A clamp jaw presses on bulk bags with a stainless sheet, 960 mm wide and 765 mm tall. The sheet is only 3.4 mm thick and needs a support down its middle. You are designing that upright.

Measured up from the jaw's lower edge, a bottom bar ends at 70 mm and a top bar begins at 765 mm; the upright spans between them, with its front against the sheet's back. The bottom bar is 90 mm deep; stay within that. The nearest ribs have their faces 255 mm to either side. Cross members 50 mm square meet the upright from both sides at 415 mm. On one side, small sensor brackets sit at 275 and 580 mm, about 35 mm behind the sheet's front, and need a flat face.

The clamp squeezes with 50 kN, spread evenly over the sheet. Two jaws a machine, forty uprights a year.

50 kN over 960 × 765 mm is 68 kPa. The upright carries half the sheet on either side of it, a strip 255 mm wide, so 17.4 N per mm of height.

Taken as a beam 695 mm long, held only at its ends, it sees 1.05 kN m. A 50 × 50 × 4 mm tube has a section modulus of about 10 cm³: that is 105 MPa, and it bows about 1 mm. S355 takes this easily, and the cross members at mid-height help further.

Square tube also suits the neighbours. It has a flat front for the sheet and flat sides for the sensor brackets, and its depth equals that of the cross members, so they meet it flush.

It is sawn square to 695 mm, with no holes, and welded between the two bars. It is painted with the jaw.

The part in FreeCAD (millimetres):

```python
"""Mullion: the upright, along Z. Its middle is the origin, 417.5 above the jaw's lower edge."""

import FreeCAD as App
import Part
from FreeCAD import Vector

FACING_H = 765
BOTTOM_BAR_H = 70


def rounded_bar(w, h, length, r):
    """A length of stock about the origin, along Z: w lies along X, h along Y."""
    bar = Part.makeBox(w, h, length, Vector(-w / 2, -h / 2, -length / 2))
    corners = [e for e in bar.Edges if e.BoundBox.ZLength > length / 2]
    return bar.makeFillet(r, corners)


w, h, length = 50, 50, FACING_H - BOTTOM_BAR_H
wall, r = 4, 6

outside = rounded_bar(w, h, length, r)
inside = rounded_bar(w - 2 * wall, h - 2 * wall, length, r - wall)

result = outside.cut(inside)
Part.show(result)
```
